- The part joins a drone's motor to the end of its arm tube.
- Datum: where the motor's axis crosses the arm's axis; x outward, z up.
- Arm tube: 40 x 38 mm, ends at x = -56 mm, with a 3 mm cross pin at x = -72 mm.
- Motor: base at z = +10 mm, with four M4 threads on a 32 mm circle. Its shaft and an 18.5 mm clip stand 4 mm below the base.
- Speed controller: 66 x 34 x 15 mm, top at z = -6.5 mm, centred at x = 7 mm. Its two 4.5 mm leads and one 2.5 mm lead come out of the tube.
- A rubber bung, 34 mm across and 3 mm thick, closes the tube against water.
- An M3 screw from the cover below ends here at x = 52 mm.
- Loads: 74 N up along the motor's axis, and 5.8 N m of tilt.
- -40 °C. 600 a year.

One bar of 6061 can be both the plug in the tube and the motor's seat. It is turned to 40 mm, then milled above and below.

The plug is 37.8 mm across and 40 mm long, leaving 0.1 mm for glue all round, and a 3 mm pin goes through it. It is bored to 33 mm for the leads, with a 34 mm seat for the bung.

Outside x = -46 mm only a platform remains, from z = 4 to 10 mm. That frees the space below for the controller, and a 20 mm wide window lets the leads down to it. The platform is weakest at its root: 74 N x 46 mm plus 5.8 N m makes 9.2 N m on a section about 37 x 6 mm, or 41 MPa.

A 21 mm hole clears the shaft's clip. The four motor screws go up from below, and the platform runs on to x = 56 mm to take the cover's screw.

The part in CadQuery (millimetres):

```python
"""Motor mount."""

import cadquery as cq

CLEAR = {3: 3.4, 4: 4.5}
TUBE_D = 40
TUBE_PIN = 16
SPRING_PIN = 3
MOUNT_PLUG = [(36.2, -96), (37.8, -95.2), (37.8, -56), (TUBE_D, -56)]
BUNG_SEAT = 34
BUNG_X = -90
MOUNT_BORE = [(35, -96), (BUNG_SEAT, -95.5), (BUNG_SEAT, BUNG_X), (33, BUNG_X), (33, -50)]
MOUNT_SHOULDER, MOUNT_END, PLATFORM, MOUNT_HOLE = -46, 56, (4, 10), 21
MOUNT_WINDOW = (-55, 20, 5.5)  # cable way: start, width, corner
COVER_SCREW_R = 52
MOTOR_CIRCLE = 32


def section(outside, inside):
    """The half section of a turned piece, from its outer and inner outlines."""
    points = [(s, d / 2) for d, s in [*outside, *inside[::-1]]]
    return cq.Workplane("XZ").polyline(points).close()


start, width, corner = MOUNT_WINDOW
mount = section(
    [*MOUNT_PLUG, (TUBE_D, MOUNT_END - 1), (TUBE_D - 2, MOUNT_END)],
    [*MOUNT_BORE, (0, MOUNT_BORE[-1][1]), (0, MOUNT_END)],
).revolve(360, (0, 0), (1, 0))

above = cq.Workplane("XY", origin=(MOUNT_SHOULDER + 60, 0, PLATFORM[1])).rect(120, 50).extrude(20)
below = cq.Workplane("XY", origin=(MOUNT_SHOULDER + 60, 0, PLATFORM[0])).rect(120, 50).extrude(-30)
window = (
    cq.Workplane("XY", origin=(start + 20, 0, PLATFORM[0]))
    .rect(40, width)
    .extrude(-30)
    .edges("|Z")
    .fillet(corner)
)
mount = mount.cut(above).cut(below.union(window))

mount = (
    mount.copyWorkplane(cq.Workplane("XY", origin=(0, 0, PLATFORM[1])))
    .pushPoints([(0, 0)])
    .hole(MOUNT_HOLE, 10)
    .polarArray(MOTOR_CIRCLE / 2, 45, 360, 4)
    .hole(CLEAR[4], 10)
    .pushPoints([(COVER_SCREW_R, 0)])
    .hole(3, 10)
)

spring_pin = (
    cq.Workplane("XZ", origin=(MOUNT_PLUG[-1][1] - TUBE_PIN, 0, 0))
    .circle(SPRING_PIN / 2)
    .extrude(TUBE_D, both=True)
)
mount = mount.cut(spring_pin)

result = mount
```
